This fitting closes the end of a horizontal tube, 16 mm outside and 13 mm inside, and joins it squarely to a 20 mm round leg of a drone's landing gear. With the tube's end face as datum, the leg's nearest surface is 2 mm away, and an M5 screw comes through the leg on the tube's axis and reaches 13 mm into the tube. The joint carries about 15 N crosswise and must not turn on the leg; 800 a year are used, outdoors and often wet.

A tube's cut end would touch a round leg on two points and dent it. The plug gives a fitted seat and holds the thread.

Its shank is 14 mm long and 12.7 mm across, which leaves 0.3 mm in the bore for adhesive. A 16 mm head rests on the tube's end. The head is hollowed to a 10 mm radius, matching the leg. It is 2 mm thick at the middle, and its horns stand 3 mm higher on both sides of the leg, so the tube can't turn about its own axis.

The M5 thread runs right through, and the screw fills 15 mm of it. The screw pulls the plug straight onto the leg, so its preload stays out of the bond.

The piece is round apart from the seat, so it is turned and tapped from 6061-T6 bar. A ball mill then cuts the seat.

CAD program (FreeCAD, mm):

```python
"""Rail plug. Bonded into a rail; its head is coped to the leg, which lies along y."""

import FreeCAD as App
import Part
from FreeCAD import Vector

EDGE = 0.4  # broken edges and lead-ins
LEG_D = 20
RAIL_D = 16
RAIL_WALL = 1.5
PLUG_HEAD, PLUG_HORN, PLUG_SHANK, PLUG_PLAY = 2, 3, 14, 0.3  # coped plugs in the rails' ends

shank = (RAIL_D - 2 * RAIL_WALL - PLUG_PLAY) / 2
lead_in = Part.makeCone(shank - EDGE, shank, EDGE, Vector(0, 0, -PLUG_SHANK))
body = Part.makeCylinder(shank, PLUG_SHANK - EDGE, Vector(0, 0, EDGE - PLUG_SHANK))
head = Part.makeCylinder(RAIL_D / 2, PLUG_HEAD + PLUG_HORN)
plug = body.multiFuse([lead_in, head]).removeSplitter()

bore = Part.makeCylinder(5 / 2, PLUG_SHANK + PLUG_HEAD + PLUG_HORN + 2, Vector(0, 0, -PLUG_SHANK - 1))
leg = Part.makeCylinder(LEG_D / 2, 2 * RAIL_D, Vector(0, -RAIL_D, PLUG_HEAD + LEG_D / 2), Vector(0, 1, 0))
plug = plug.cut(bore).cut(leg)

result = plug
Part.show(result)
```
